Blower air in each side wall of an air shower must go through an H14 filter, never round it. This part is the partition on which the filter seals.

Datum: the filter's centre, on the sealing face. The filter is 700 x 610 mm. Its foam gasket is 698 x 608 outside and 18 wide, and needs 1.4 kN to squeeze. Four M6 clamp rods supply that, at ±340 across and at 324 below and 326 above; they screw into weld nuts behind, with 7.9 mm pilots. A stiff frame of angles stands on the face round the filter and carries it.

The end walls are 998 apart inside. The plenum's floor lies 485 below and its top deck 425 above. Upright ribs on the outer wall come within 9 mm behind the sealing face. Pressure is about 700 Pa behind and 500 Pa in front. Filtered air touches the front, so it must not shed or rust. 1000 a year.

A leak here would carry dust straight to the jets, so the partition is one sheet with a single opening for the filter, laser-cut and folded from 1.5 mm 304. Folding alone would leave it leaking: the bends stop short of each other, with a notch 3 mm square at each corner, open from back to front, and above it a gap of 0.15 mm between the flanges. So all four corners are TIG-welded shut over the flanges' full 20 mm after folding, before the sheet is built in. The beads are 4 mm thick and stay 0.25 mm inside the flanges' outer faces, so that the sheet still fits; their heat tint is pickled off, so that they don't rust.

The opening is 660 x 570. That leaves a 20 mm border under the filter's edge, and the 18 mm gasket lies wholly on metal. The opening sits 30 mm above the sheet's middle, because the plenum reaches further below the filter than above it.

The sheet is 997.8 x 910 mm: 0.1 mm free at each end wall, and close on floor and deck. Flanges 20 mm deep run round all four edges for welding and sealing. They fold toward the chamber, where they can be reached. Folded back, they would strike the ribs 9 mm behind.

The rods' weld nuts sit in 8 mm holes. These lie outside the gasket, so air could pass the filter there too: each nut must be welded all round, and the rods set in their threads with thread glue. The model still has only the open holes, without the nuts, their welds or the glue. Each rod pulls 1400 / 4 = 350 N, and the angle frame round the filter helps to keep the border flat.

CAD program (OpenSCAD, mm):

```openscad
// Filter seat. The origin is behind the filter's centre, on the sheet's rear face; the sealing face is z = 1.5.
// y points up, and z toward the chamber.

$fn = 96;

DEPTH = 1000;
SKIN_T = 1;
DECK_T = 1.5;
FIT = 0.1;  // a side, where one folded piece slides into another
CORNER_GAP = 0.15;  // each flange of a tray stops short of its neighbour
BEAD_D = 4;  // weld that closes a tray's corner
BEAD_IN = 2.25;  // from the flanges' outer faces to the bead's middle
WELD_NUT_HOLE = 8;  // M6
FLANGE = 20;
PLENUM_H = 690;
UPPER_DECK_H = 1600;
INNER_L = DEPTH - 2 * (SKIN_T + FIT);
NOZZLE_H = 1175;
HEPA_W = 700;
HEPA_H = 610;
HEPA_RIM = 20;
CLAMP_X = (HEPA_W - HEPA_RIM) / 2;
CLAMP_Y = 325;
REST_PLAY = 2;
eps = 0.01;

function middle(span) = (span[0] + span[1]) / 2;

CLAMP_RODS = [
    for (x = [-CLAMP_X, CLAMP_X], y = [REST_PLAY / 2 - CLAMP_Y, REST_PLAY / 2 + CLAMP_Y]) [x, y]
];

// Rectangle that stands on y = 0, its two lower corners rounded.
module cup(width, height, r) {
    hull() {
        for (x = [r - width / 2, width / 2 - r])
            translate([x, r]) circle(r);
        translate([-width / 2, r]) square([width, height - r]);
    }
}

// Section of a folded sheet; the inner radii are one thickness.
module channel(width, height, t) {
    difference() {
        cup(width, height, 2 * t);
        translate([0, t]) cup(width - 2 * t, height - t + eps, t);
    }
}

// Sheet with two opposite flanges, which run on past the ends of their bends.
module folded_pair(across, along, height, t) {
    linear_extrude(along - 4 * t, center = true)
        channel(across, height, t);
    linear_extrude(along - 2 * (t + CORNER_GAP), center = true)
        for (x = [-across / 2, across / 2 - t])
            translate([x, 2 * t]) square([t, height - 2 * t]);
}

// Sheet on z = 0 with four flanges folded up, corner to corner, and a weld bead up each corner.
module tray(length, width, height, t) {
    rotate([90, 0, 0]) folded_pair(length, width, height, t);
    rotate([90, 0, 90]) folded_pair(width, length, height, t);
    for (x = [-1, 1], y = [-1, 1])
        translate([x * (length / 2 - BEAD_IN), y * (width / 2 - BEAD_IN), 0])
            cylinder(h = height, d = BEAD_D);
}

module rounded_rectangle(width, height, r) {
    offset(r) square([width - 2 * r, height - 2 * r], center = true);
}

difference() {
    translate([0, middle([PLENUM_H, UPPER_DECK_H]) - NOZZLE_H, 0])
        tray(INNER_L, UPPER_DECK_H - PLENUM_H, FLANGE, DECK_T);
    translate([0, 0, -eps])
        linear_extrude(DECK_T + 2 * eps) {
            rounded_rectangle(HEPA_W - 2 * HEPA_RIM, HEPA_H - 2 * HEPA_RIM, 5);
            for (p = CLAMP_RODS)
                translate(p) circle(d = WELD_NUT_HOLE);
        }
}
```
